The link between shoulder and elbow of a 160 kg palletizing robot, 300 a year, is 1,150 mm between axes; take x along it from the shoulder and z along the axes, from the middle plane. At the shoulder it turns between cheeks 300 mm apart, driven with up to 12,250 N m by a reducer whose face is at z −146 (110 mm pilot, M16 bolts on 170 mm), and holds a bearing of 140 × 33 mm centred at z −41.5 for the shaft of a crank, whose hub fills z 47 to 146; at the elbow it carries the forearm's pin on two 70 × 110 × 25 bearings whose inner faces are at z 129 and −207, with everything between 102 and −180 taken by the forearm and a lever. Spring cans pull 11.9 kN each on pins at x 1,010, z ±360, a link may strike a buffer on its back at x 700 with 40 kN, and five leads must pass up to the elbow, protected.

One drive face on one side, a wide elbow and two outboard pins make an awkward shape for welding, but a natural one for a casting. I choose ductile iron, sand cast round a core that leaves a hollow column for the leads.

The column starts slim beside the hub and widens to 373 mm at the fork. The fork's ears are 47 and 50 mm thick, with bearing and seal seats bored from outside, in line and in one clamping. The hub is 204 mm across and takes sixteen M16 bolts and one pin.

Just beyond the hub the box is about 172 by 116 mm. The peak torque gives some 45 MPa there, which is modest for this iron.

Two bosses reach out to z ±340 for the cans' pins. They are cored, but solid where a screw holds the pin. At x 700 a 14 mm cross wall backs the buffer and keeps the column square when the fork twists it. Two 70 mm windows in the wall let the core, and the leads, through.

The model, in FreeCAD:

```python
"""Lower arm."""

import math

import FreeCAD as App
import Part
from FreeCAD import Vector

UP, DOWN = Vector(0, 0, 1), Vector(0, 0, -1)
DRAFT = 1
LEAD_IN = 0.8
CAST_BEVEL = 1.5
PITCH = {6: 1, 10: 1.5, 12: 1.75, 16: 2}
CLEARANCE = {6: 6.6}
HEAD = {6: 10}
HOUSING = 0.03


def polar(radius, angle, about=(0, 0)):
    return (about[0] + radius * math.cos(math.radians(angle)), about[1] + radius * math.sin(math.radians(angle)))


def circle_of(count, pcd, start=0, about=(0, 0)):
    return [polar(pcd / 2, start + 360 * k / count, about) for k in range(count)]


def grid_of(xs, ys):
    return [(x, y) for x in xs for y in ys]


def around(centres, offsets):
    return [(x + u, y + v) for x, y in centres for u, v in offsets]


ARM = 1150
CAN_Y = 360
CAN_HIGH = ARM - 140
HOME_D = 6
ARM_HOME = (197, 20)
CLAMP_SCREWS = [(0, -40), (0, 40)]
ARM_CLAMP_AT = (140, -24, -2)
FORK_CLAMP_AT = (845, 0)
FORK_CLAMP_SEAT = 139
HUB_FACE, HUB_PILOT, HUB_PATTERN = 146, 110, circle_of(18, 170)
HUB_BOLTS, HUB_DOWEL_AT, HUB_DOWEL = HUB_PATTERN[1:9] + HUB_PATTERN[10:], HUB_PATTERN[0], (16, 20)
HUB_ROOM, HUB_LIP = 124, 14
CENTRE_BEARING = (80, 140, 33)
CENTRE_Z = -41.5
SHIM = 1


class Pivot:
    """One side of a fork. The bearings stand back to back: washers on the pin's ends clamp cones, shims, spacers and eye, and tie the fork's ears together."""

    def __init__(self, bearing, seal, lip, spacer, cage, sunk, screws):
        self.bearing = bearing
        self.seal = seal
        self.lip = lip  # the bore behind the seal
        self.spacer = spacer  # the diameter that meets the cone, and the length
        self.cage = cage  # room between seal and cup
        self.sunk = sunk  # the bearing, under the fork's face
        self.screws = screws  # the cap's: size and pitch circle

    @property
    def inner(self):
        """From the eye's face to the bearing."""
        return self.spacer[1] + SHIM

    @property
    def outer(self):
        return self.inner + self.bearing[2]

    @property
    def face(self):
        return self.outer + self.sunk


LARGE = Pivot((70, 110, 25), (80, 100, 10), 88, (78, 26), 5, 4, (10, 140))
LEVER_BEARING = (70, 100, 20)
LEVER_RING = 13
LEVER_SPACER = 12
ROOT_EYE = 102
LEVER_EYE = ROOT_EYE + 2 * (LEVER_RING + LEVER_BEARING[2]) + LEVER_SPACER
NEAR_EAR = ROOT_EYE + LARGE.face
FAR_EAR = LEVER_EYE + LARGE.face
STUB_D, STUB_DEPTH, STUB_STANDOFF, STUB_THREAD, STUB_CORE, STUB_SOLID = 32, 13, 20, 31, 33, 62  # a boss is cored, but solid where the screw goes
CAN_PAD = CAN_Y - STUB_STANDOFF
ARM_ROWS = [(30, -92, 92, -136, -26), (170, -112, 60, -136, -20), (310, -112, 45, -128, 62), (450, -106, 56, -126, 96), (590, -98, 66, -160, 116),
            (730, -90, 72, -214, 144), (870, -84, 76, -224, 149), (1010, -80, 78, -224, 149), (1150, -80, 80, -224, 149)]
ARM_ROOM = [(105, -90, 61, -122, -50), (245, -100, 36, -118, 2), (385, -96, 36, -111, 69), (525, -89, 48, -125, 91), (665, -81, 56, -163, 98), (805, -73, 61, -150, 80)]
ARM_PARTING, ARM_HUB_D, ARM_HUB_IN, EAR_D = -55, 204, -22, 176
CAN_BOSSES = [(1, 94, 130, 3.3), (-1, 92, -205, 4.2)]  # side, diameter and place of the root, draft
THROAT, EAR_GAP = 765, (-186, 111)
ARM_WINDOW = (185, 300, -78, 22, 30)
ARM_STOP = (205, 80, -70)
BACK_STOP, BACK_STOP_Z = App.Placement(Vector(309, 23, 0), App.Rotation(Vector(0, 0, 1), 16)), -178  # its buffer meets the far cheek when the arm leans back
OPEN_STOP = (700, 75)
OPEN_PAD = 26
CROSS_WALL, CROSS_WALL_T, CROSS_BLEND = (-81, 59, -161, 96), 14, 8  # in the column, under the opening buffer
CROSS_WINDOW_D, CROSS_WINDOWS = 70, [(0, 48), (-10, -85)]
ARM_CLAMPS = [(400, -20), *grid_of((830, 930), (-36, 36))]  # tooling holes


def outline(path, z=0.0, inset=0.0):
    """A wire round the rectangle (x0, x1, y0, y1, corner radius), counter-clockwise."""
    x0, x1, y0, y1, r = path
    centres = [(x1 - r, y1 - r), (x0 + r, y1 - r), (x0 + r, y0 + r), (x1 - r, y0 + r)]
    radius, edges = r - inset, []
    for k, (centre, after) in enumerate(zip(centres, centres[1:] + centres[:1])):
        end = 90 * (k + 1)
        edges.append(Part.makeCircle(radius, Vector(*centre, z), UP, end - 90, end))
        edges.append(Part.makeLine(Vector(*polar(radius, end, centre), z), Vector(*polar(radius, end, after), z)))
    return Part.Wire(edges)


def slab(path, z0, z1, parting):
    """An outline extruded from z0 to z1, with draft away from the parting."""
    halves = []
    for end in (z0, z1):
        if end != parting:
            inset = abs(end - parting) * math.tan(math.radians(DRAFT))
            halves.append(Part.makeLoft([outline(path, parting), outline(path, end, inset)], True, True))
    return halves[0].fuse(halves[1]) if len(halves) == 2 else halves[0]


def boss(at, d, z0, z1, draft=DRAFT):
    """A round boss, d across at z0, that narrows toward z1."""
    base, along = Vector(*at, z0), UP if z1 > z0 else DOWN
    height = abs(z1 - z0)
    if not draft:
        return Part.makeCylinder(d / 2, height, base, along)
    return Part.makeCone(d / 2, d / 2 - height * math.tan(math.radians(draft)), height, base, along)


def barrel(at, d, z0, z1, parting=0.0):
    """A round body across the parting, where it is d across."""
    return boss(at, d, parting, z0).fuse(boss(at, d, parting, z1))


def turned(profile, at, along):
    """A profile (r, z) revolved about the line through a point."""
    points = [Vector(r, 0, z) for r, z in profile]
    solid = Part.Face(Part.makePolygon(points + points[:1])).revolve(Vector(0, 0, 0), UP, 360)
    solid.Placement = App.Placement(Vector(*at), App.Rotation(UP, along))
    return solid


def bevel(at, d, z0, z1, draft=DRAFT):
    """What a bevel takes from the edge of a boss that is faced at z1."""
    r, over = d / 2 - abs(z1 - z0) * math.tan(math.radians(draft)), 5
    profile = [(r - CAST_BEVEL - over, over), (r + 0.5, -CAST_BEVEL - 0.5), (r + 0.5, over)]
    return turned(profile, (*at, z1), UP if z1 > z0 else DOWN)


def block(x0, x1, y0, y1, z0, z1):
    return Part.makeBox(x1 - x0, y1 - y0, z1 - z0, Vector(x0, y0, z0))


def section(x, y0, y1, z0, z1, parting, corner):
    """A box section across x with round corners, whose sides lean in from the parting."""
    halves = []
    for z, ways in ((z1, (y1, y0)), (z0, (y0, y1))):
        rise, inward = math.copysign(1, z - parting), math.copysign(1, ways[1] - ways[0])
        lean = abs(z - parting) * math.tan(math.radians(1.5 * DRAFT))
        side = [(0, parting), (lean / 2, (parting + z) / 2), (lean, z - rise * corner * 1.2), (lean, z), (lean + corner * 1.2, z), ((y1 - y0) / 3, z)]
        poles = [Vector(x, ways[0] + inward * u, v) for u, v in side] + [Vector(x, ways[1] - inward * u, v) for u, v in side[::-1]]
        curve = Part.BSplineCurve()
        curve.buildFromPolesMultsKnots(poles, [4] + [1] * 8 + [4], list(range(10)), False, 3)
        halves.append(curve.toShape())
    return Part.Wire(halves)


def smooth_loft(sections):
    return Part.makeLoft(sections, True, False, False, 8)


def column(rows, parting, corner):
    """A smooth beam along x through evenly spaced rows (x, y0, y1, z0, z1)."""
    eased = [rows[0], *(tuple(u + (v - u) * t for u, v in zip(a, b)) for a, b in zip(rows, rows[1:]) for t in (0.25, 0.75)), rows[-1]]
    return smooth_loft([section(*row, parting, corner) for row in eased])


def bore(kind, at, along, d, depth, through=True):
    """What a machined hole takes away, drill point and lead-in included: "drill", "ream", "tap" (d is the thread's size), "sink" (a flat counterbore) or "seat" (a fitting one, with a lead-in)."""
    r = d / 2
    lead = LEAD_IN if kind in ("ream", "seat") else 0  # the width of the cone at its mouth
    profile = [(0, -1), (r + lead, -1)]
    if lead:
        profile += [(r + lead, 0), (r, lead)]
    profile.append((r, depth))
    if through:
        profile.append((0, depth))
    else:
        if kind == "tap":
            drill, drilled_depth = round(d - PITCH[d] + 0.001, 1), depth + 3 * PITCH[d]
        else:
            drill, drilled_depth = d - 0.3, depth + 0.5
        profile += [(drill / 2, depth), (drill / 2, drilled_depth), (0, drilled_depth + 0.3 * drill)]
    return turned(profile, at, along)


def bores(kind, d, depth, points, level, along=DOWN, through=True):
    """Holes at points of the plane that lies at level across their direction."""
    return [bore(kind, (*p, level), along, d, depth, through) for p in points]


def cap_taps(pivot, at, near, far, start=45):
    """Tapped holes for a pair of pivot caps."""
    size, points = pivot.screws[0], circle_of(4, pivot.screws[1], start, at)
    return bores("tap", size, 2 * size + 4, points, near, through=False) + bores("tap", size, 2 * size + 4, points, far, UP, False)


def fork_seats(pivot, at, near, far):
    """For each ear, from its face inward, the cup's seat and the seal's."""
    depth, seats = pivot.face - pivot.inner, []
    for side, face in ((1, near), (-1, far)):
        along = Vector(0, 0, -side)
        cup = bore("seat", (*at, face), along, pivot.bearing[1] - HOUSING, depth)
        seal = bore("seat", (*at, face - side * depth), along, pivot.seal[1], pivot.cage + pivot.seal[2])
        seats.append(cup.fuse(seal))
    return seats


def clamp_holes(points, near, far, depth):
    """Tooling holes for the screws of the machining plate, drilled from both sides."""
    return bores("drill", 9, depth, points, near) + bores("drill", 9, depth, points, far, UP)


OPEN_SEAT = App.Placement(Vector(*OPEN_STOP, ARM_PARTING), App.Rotation(Vector(1, 0, 0), DRAFT))  # as cast, in the link's plane
OPEN_SEAT_AT = OPEN_SEAT.multVec(Vector(0, 0, -ARM_PARTING))
OPEN_SEAT_ALONG = OPEN_SEAT.Rotation.multVec(Vector(0, -1, 0))
BACK_BUFFER_AT = BACK_STOP.multVec(Vector(0, 0, BACK_STOP_Z))
BACK_BUFFER_ALONG = BACK_STOP.Rotation.multVec(Vector(0, -1, 0))

ARM_CLAMP_HOLES = clamp_holes(ARM_CLAMPS, 150, -225, 125)
ARM_PILOT = bores("seat", HUB_PILOT, HUB_LIP + 1, [(0, 0)], -HUB_FACE, UP)
ARM_CENTRE = bores("seat", CENTRE_BEARING[1] - HOUSING, ARM_HUB_IN - CENTRE_Z + CENTRE_BEARING[2] / 2, [(0, 0)], ARM_HUB_IN)
EAR_SEATS = fork_seats(LARGE, (ARM, 0), NEAR_EAR, -FAR_EAR)
# a stub pin's seat, and the thread under it
STUB_SEATS = [bore("seat", (CAN_HIGH, 0, s * CAN_PAD), Vector(0, 0, -s), STUB_D, STUB_DEPTH) for s in (1, -1)]
STUB_TAPS = [bore("tap", (CAN_HIGH, 0, s * (CAN_PAD - STUB_DEPTH)), Vector(0, 0, -s), 12, STUB_THREAD, False) for s in (1, -1)]
FORK_CLAMP_POINTS = around([FORK_CLAMP_AT], CLAMP_SCREWS)
FORK_CLAMP_SINKS = bores("sink", HEAD[6] + 1, ARM_ROWS[-1][-1] - FORK_CLAMP_SEAT, FORK_CLAMP_POINTS, ARM_ROWS[-1][-1])
ARM_HOLES = [*cap_taps(LARGE, (ARM, 0), NEAR_EAR, -FAR_EAR), *STUB_TAPS,
             *bores("tap", 16, 38, HUB_BOLTS, -HUB_FACE, UP, False), *bores("ream", HUB_DOWEL[0], HUB_DOWEL[1] + 1, [HUB_DOWEL_AT], -HUB_FACE, UP, False),
             *bores("tap", 6, 12, around([ARM_CLAMP_AT[:2]], CLAMP_SCREWS), ARM_CLAMP_AT[2], through=False),
             *bores("drill", CLEARANCE[6], FORK_CLAMP_SEAT - EAR_GAP[1] + 1, FORK_CLAMP_POINTS, FORK_CLAMP_SEAT),
             bore("tap", ARM_STOP, Vector(0, -1, 0), 10, 24, False),
             bore("tap", BACK_BUFFER_AT, BACK_BUFFER_ALONG, 10, 24, False),
             bore("tap", OPEN_SEAT_AT, OPEN_SEAT_ALONG, 10, 24, False),
             *bores("ream", HOME_D, 12, [polar(*ARM_HOME)], ARM_STOP[2] - 36, UP, False)]


def arm_body():
    body = column(ARM_ROWS, ARM_PARTING, 24)
    body = body.fuse(barrel((0, 0), ARM_HUB_D, -HUB_FACE, ARM_HUB_IN, ARM_PARTING))
    body = body.fuse(barrel((ARM, 0), EAR_D, -FAR_EAR, NEAR_EAR, ARM_PARTING))
    for s, d, root, draft in CAN_BOSSES:
        body = body.fuse(boss((CAN_HIGH, 0), d, root, s * CAN_PAD, draft))
    body = body.cut([bevel((0, 0), ARM_HUB_D, ARM_PARTING, -HUB_FACE), *(bevel((ARM, 0), EAR_D, ARM_PARTING, z) for z in (NEAR_EAR, -FAR_EAR)),
                     *(bevel((CAN_HIGH, 0), d, root, s * CAN_PAD, draft) for s, d, root, draft in CAN_BOSSES)])
    body = body.fuse(slab((ARM_STOP[0] - 36, ARM_STOP[0] + 36, 30, ARM_STOP[1] + 3, 8), ARM_STOP[2] - 36, ARM_STOP[2] + 36, ARM_PARTING))
    back = slab((-34, 34, -42, 3, 8), BACK_STOP_Z - 34, BACK_STOP_Z + 62, BACK_STOP_Z + 62)
    body = body.fuse(back.transformed(BACK_STOP.toMatrix()))
    body = body.fuse(slab((OPEN_STOP[0] - OPEN_PAD, OPEN_STOP[0] + OPEN_PAD, OPEN_STOP[1] - 12, OPEN_STOP[1], 2), ARM_PARTING, OPEN_PAD, ARM_PARTING))
    return body.fuse([boss(p, 24, ARM_HUB_IN - 12, ARM_CLAMP_AT[2], 3) for p in around([ARM_CLAMP_AT[:2]], CLAMP_SCREWS)])


def cross_wall():
    """Keeps the column square as the fork twists it, and backs the opening buffer. The core runs through both windows, the wrist's leads through the near one."""
    x, (y0, y1, z0, z1) = OPEN_STOP[0], CROSS_WALL
    blend = [polar(CROSS_BLEND, angle, (CROSS_WALL_T / 2 + CROSS_BLEND, CROSS_BLEND)) for angle in (180, 210, 240, 270)]
    half = CROSS_WALL_T / 2 + CROSS_BLEND - 1
    wall = block(x - half, x + half, -ARM_HUB_D / 2, ARM_HUB_D / 2, -FAR_EAR, FAR_EAR)
    wall = wall.cut([Part.makeCylinder(CROSS_WINDOW_D / 2, 2 * half + 2, Vector(x - half - 1, y, z), Vector(1, 0, 0)) for y, z in CROSS_WINDOWS])
    wall = wall.cut([smooth_loft([section(x + s * u, y0 + v, y1 - v, z0 + v, z1 - v, ARM_PARTING - 15, 13) for u, v in blend]) for s in (1, -1)])
    return wall.makeFillet(4, [e for e in wall.Edges if isinstance(e.Curve, Part.Circle)])


def arm_room():
    """The hollow of the column, the gap of the fork and the cored bores."""
    gap = Part.Face(outline((THROAT, ARM + 300, *EAR_GAP, 55), -200)).extrude(Vector(0, 0, 400))
    room = gap.rotated(Vector(0, 0, 0), Vector(1, 0, 0), 90)
    room = room.fuse(column(ARM_ROOM, ARM_PARTING - 15, 13))
    room = room.cut([cross_wall(), Part.makeCylinder(12, 36, OPEN_SEAT_AT, OPEN_SEAT_ALONG)])
    room = room.fuse(slab(ARM_WINDOW, ARM_PARTING - 10, 110, ARM_PARTING - 10))
    room = room.fuse(boss((ARM, 0), LARGE.lip, -FAR_EAR - 25, NEAR_EAR + 25, 0))
    return room.fuse(boss((CAN_HIGH, 0), STUB_CORE, STUB_SOLID - CAN_PAD, CAN_PAD - STUB_SOLID, 0))


def arm_hub_core():
    """Wide inside the hub, with a lip for the reducer's pilot at its face."""
    return barrel((0, 0), HUB_ROOM, HUB_LIP - HUB_FACE, ARM_HUB_IN + 20, ARM_PARTING).fuse(boss((0, 0), HUB_PILOT - 5, HUB_LIP - HUB_FACE, -HUB_FACE - 25))


arm = arm_body()
arm = arm.cut(arm_room())
arm = arm.cut(arm_hub_core())
arm = arm.cut([block(-45, 45, 0, 10, -45, 45).translated(Vector(*ARM_STOP)),
               block(-45, 45, 0, 10, BACK_STOP_Z - 45, BACK_STOP_Z + 34).transformed(BACK_STOP.toMatrix())])
arm = arm.cut(EAR_SEATS + ARM_PILOT + ARM_CENTRE + FORK_CLAMP_SINKS + STUB_SEATS)
arm = arm.cut(ARM_HOLES + ARM_CLAMP_HOLES)

result = arm.removeSplitter()
Part.show(result)
```
